- Carries one guide roller of the carriage in a vacuum gate valve. The rollers run on the pocket's narrow walls.
- Carriage plate: stainless steel, 13.3 mm thick, with a reamed 6.00 mm hole right through. Datum is its front face.
- Roller: ball bearing 696 (6 × 15 × 5 mm), stainless, ungreased, in front of the datum. Its outer ring must not rub on the plate.
- Room: 8.7 mm in front of the datum and 5.9 mm behind the plate's rear face.
- Load: small in normal running. If the carriage is caught near the open end, the links press it sideways with 4.6 kN above the upper rollers, so one of these takes 5.1 kN. That spoils the bearing; state what it does to the axle.
- Vacuum of 1e-9 mbar, bakes at 150 °C, no grease or paint; nothing may come loose inside.
- 3,200 a year.

Stainless pressed into stainless can seize, and no grease is allowed, so the axle is turned from CuAl10 bronze.

Its seat is 6.03 mm in the 6.00 mm hole. The tail behind the seat is 5.8 mm, so it enters the hole freely before the press begins. A clip behind the plate holds the axle should the press fit ever loosen.

In front, a collar 8 mm across and 0.5 mm thick stops the axle on the plate. It also holds the bearing off by its inner ring alone, so the outer ring turns clear. The journal is 6 mm, and a second clip closes it. The front end stands 7.7 mm out of the plate, within the 8.7 mm allowed.

The jammed case is not met. With the load 3 mm from the plate, bending reaches 5,100 × 3/21.5 = 710 MPa, well past the bronze's yield. The axle bends and has to be replaced along with its roller.

CAD program (OpenSCAD, mm):

```openscad
// Roller axle. The origin lies on its axis, midway through the carriage plate's thickness and so 6.65 mm behind
// the plate's front face; z points to the front.

$fn = 96;

CLIP_GROOVE = 0.75;
AXLE_CLIP_D = 4;
ROLLER = [6, 15, 5];
PIN_D = 6;
GATE_LIFT = 1.7;
COUNTER_LIFT = 0.9;
BALL_D = 8;
ROLLER_COLLAR = 0.5;
GUIDE_T = 2 * BALL_D - GATE_LIFT - COUNTER_LIFT - 0.1;  // the carriage plate's thickness, 13.3
ROLLER_Y = GUIDE_T / 2 + ROLLER_COLLAR;
CHAMFER = 0.4;

// The section that is revolved about z, from corners [diameter, z].
module half_section(corners) {
    polygon([for (c = corners) [c[0] / 2, c[1]]]);
}

// Corners of a DIN 6799 groove that begins at z.
function clip_groove(d, root, z) =
    [[d, z], [root, z], [root, z + CLIP_GROOVE], [d, z + CLIP_GROOVE]];

AXLE_CLIPS = [-GUIDE_T / 2 - 0.2 - CLIP_GROOVE, ROLLER_Y + ROLLER[2]];
AXLE_BOTTOM = AXLE_CLIPS[0] - 1.5;
AXLE_TOP = AXLE_CLIPS[1] + 2.2;

AXLE_SECTION = [
    [0, AXLE_BOTTOM],
    [PIN_D - 0.2 - 2 * CHAMFER, AXLE_BOTTOM],
    [PIN_D - 0.2, AXLE_BOTTOM + CHAMFER],
    each clip_groove(PIN_D - 0.2, AXLE_CLIP_D, AXLE_CLIPS[0]),
    // press seat and collar
    [PIN_D + 0.03, 0.5 - GUIDE_T / 2],
    [PIN_D + 0.03, GUIDE_T / 2],
    [8, GUIDE_T / 2],
    [8, ROLLER_Y],
    [ROLLER[0], ROLLER_Y],
    each clip_groove(ROLLER[0], AXLE_CLIP_D, AXLE_CLIPS[1]),
    [ROLLER[0], AXLE_TOP - CHAMFER],
    [ROLLER[0] - 2 * CHAMFER, AXLE_TOP],
    [0, AXLE_TOP]
];

rotate_extrude()
    half_section(AXLE_SECTION);
```
